If the circlip at the rear of a motor shaft fails, the propeller would pull the whole rotor off the aircraft. A second catch is needed behind it.

Positions are from the shaft's rear end, forward positive:

- Shaft: 9.992 mm, with an M5 thread in its end.
- M5 low-head screw: head 8.5 mm across and 3.5 mm high.
- Circlip: rear face at 1.5. It must stay free in its groove. In front of it lies a shim of 15 mm outside diameter, against the bearing.
- Round all this is a fixed bore of 22.1 mm. The aircraft's mounting face is at -9, and nothing may reach it.
- Catch load: 195 N, static.
- The part turns with the shaft at 9,400 rpm, sheltered but damp.
- 1,500 a year.

A cup clamped to the shaft's end does the job. Its skirt reaches forward round the shaft and ends at 1.35, which is 0.15 mm short of the circlip, so the circlip stays free. If that fails, the skirt comes up against what is left of it or the shim.

The skirt is 12.5 mm outside and 10.1 mm inside. Its end has about 38 mm², so 195 N presses with 5 MPa. The floor that seats on the shaft is 1.5 mm thick. Under the screw's head it shears with 195 / (π × 8.5 × 1.5) = 5 MPa.

Behind the floor an 8.7 mm counterbore, 3.5 mm deep, sinks the head flush. The cup ends 4 mm short of the mounting face and clears the fixed bore by 4.8 mm all round.

Loads this low allow free-cutting steel, turned complete from bar. Blackening alone does little against damp, so the cup is oiled after it; in a sheltered place that is enough.

The part in FreeCAD (millimetres):

```python
"""Retainer. Clamped to the shaft's end; its skirt catches the rotor if the circlip lets go.

z = 0 is the cup's rear face, 5 mm behind the shaft's rear end, and z points forward.
A name that ends in _AT is a distance from the mounting face.
"""

import FreeCAD as App
import Part
from FreeCAD import Vector

EDGE = 0.3  # broken edges and small lead-ins
SHAFT_D = 10
REAR_BEARING_AT = 12
SLIP_BORE = SHAFT_D + 0.1
SHIM_T = 0.5
CLIP_T = 1
CLIP_AT = REAR_BEARING_AT - SHIM_T - CLIP_T
RETAINER_D, RETAINER_AT, RETAINER_HOLE, RETAINER_SINK_D = 12.5, 4, 5.5, 8.7
END_HEAD_H = 3.5
RETAINER_L = CLIP_AT - RETAINER_AT - 0.15  # it seats on the shaft's end, not on the circlip
GROOVE_FROM = 1.5
SHAFT_AT = CLIP_AT - GROOVE_FROM


def half_section(*corners):
    """The section of a turned piece, from corners (diameter, z)."""
    points = [Vector(d / 2, 0, z) for d, z in corners]
    return Part.Face(Part.makePolygon(points + points[:1]))


seat = SHAFT_AT - RETAINER_AT
retainer = half_section((RETAINER_SINK_D, 0), (RETAINER_D - 2 * EDGE, 0), (RETAINER_D, EDGE), (RETAINER_D, RETAINER_L),
                        (SLIP_BORE + EDGE, RETAINER_L), (SLIP_BORE, RETAINER_L - EDGE / 2), (SLIP_BORE, seat),
                        (RETAINER_HOLE, seat), (RETAINER_HOLE, END_HEAD_H),
                        (RETAINER_SINK_D, END_HEAD_H)).revolve(Vector(0, 0, 0), Vector(0, 0, 1), 360)

result = retainer
Part.show(result)
```
